A motor's output bearing, 80 mm outside and 18 mm wide, must keep its fit in a cast aluminium shield that warms by about 60 K. The shield has an 88 mm H7 bore, 19.7 mm deep, ending at a shoulder with a 54 mm opening. The bearing carries 2360 N radially and 920 N axially toward that shoulder. A flat keeper clamps the bearing from the open side, for which the outer ring has to stand 0.3 mm beyond the shield's face. Only the outer ring may be touched; its side face reaches inward to 67 mm. Provide the seat between bearing and shield, 6,000 a year.

Over 60 K an aluminium seat of 80 mm would open 0.055 mm more than the steel bearing, and the outer ring could creep. A steel liner grows with the bearing. I turn it from S355 tube.

The outside is 88.15 mm h7, which in the shield's H7 bore gives a press of 0.08 to 0.15 mm. Over 60 K the shield opens 0.06 mm more than the liner, so at least 0.02 mm of press is left when warm. An outside of 88.1 mm would have 0.03 mm of play at the loose end, and the liner could turn in the shield.

Pressing squeezes the 4 mm wall inward and closes the seat by about 0.045 mm, so I bore it to 80.06 mm and let it close to about the middle of H7. When the warm shield gives up 0.06 mm of press, the seat opens again by about 0.023 mm. The bearing's fit loosens by that much, which is less than half of the 0.055 mm in a bare aluminium seat.

A 2 mm lip at the bottom takes the thrust and passes it to the shield's shoulder. Its 72 mm bore touches only the outer ring. The seat above it is 17.7 mm deep, so the 18 mm bearing stands out by the 0.3 mm that the keeper needs. The lower outside edge is tapered over 1.2 mm to start the press, and the seat has a 0.5 mm lead-in.

The part in build123d (millimetres):

```python
"""Front liner."""

from build123d import *

LEAD = 0.5  # lead-in of the bearing's seat
FRONT_BEARING = (40, 80, 18)
LINER_WALL = 4
LINER_LIP = 2
LINER_PRESS = 0.15  # h7 in H7 leaves at least 0.02 of it when the shield is 60 K warmer
SEAT_PLAY = 0.06  # the seat closes to the middle of H7 as the liner is pressed in
NIP = 0.3  # the fixed bearing stands this far out of its seat (0.18 at its least width), so the keeper bends and clamps it with 1.2 to 2.1 kN
FRONT_LINER = (FRONT_BEARING[1], 72, FRONT_BEARING[2] - NIP)  # seat, bore of the lip, depth


def outline(corners, plane=Plane.XY):
    """A closed sketch through corners (u, v) or (u, v, radius)."""
    with BuildSketch() as sketch:
        with BuildLine():
            Polyline(*[c[:2] for c in corners], close=True)
        make_face()
        for corner in corners:
            if len(corner) == 3:
                fillet(sketch.vertices().sort_by_distance((*corner[:2], 0))[0], corner[2])
    face = sketch.sketch.face()
    return plane * Sketch([face if face.normal_at().Z > 0 else -face])


def section(corners):
    """Half of a round shape, by corners (r, z), to revolve about z."""
    return outline(corners, Plane.XZ)


def liner_contours(seat, lip, depth):
    """Outside and inside of a bearing liner, from its mouth down to the back of its lip at z = 0."""
    outer, inner, top = seat / 2 + LINER_WALL + LINER_PRESS / 2, (seat + SEAT_PLAY) / 2, LINER_LIP + depth
    return [(outer - 0.3, top), (outer, top - 0.3), (outer, 1.2), (outer - 0.6, 0)], [(inner + LEAD, top), (inner, top - LEAD), (inner, LINER_LIP), (lip / 2, LINER_LIP), (lip / 2, 0)]


sizes = FRONT_LINER

outside, inside = liner_contours(*sizes)
with BuildPart() as liner:
    revolve(section(outside + inside[::-1]), Axis.Z)

result = liner.part
```
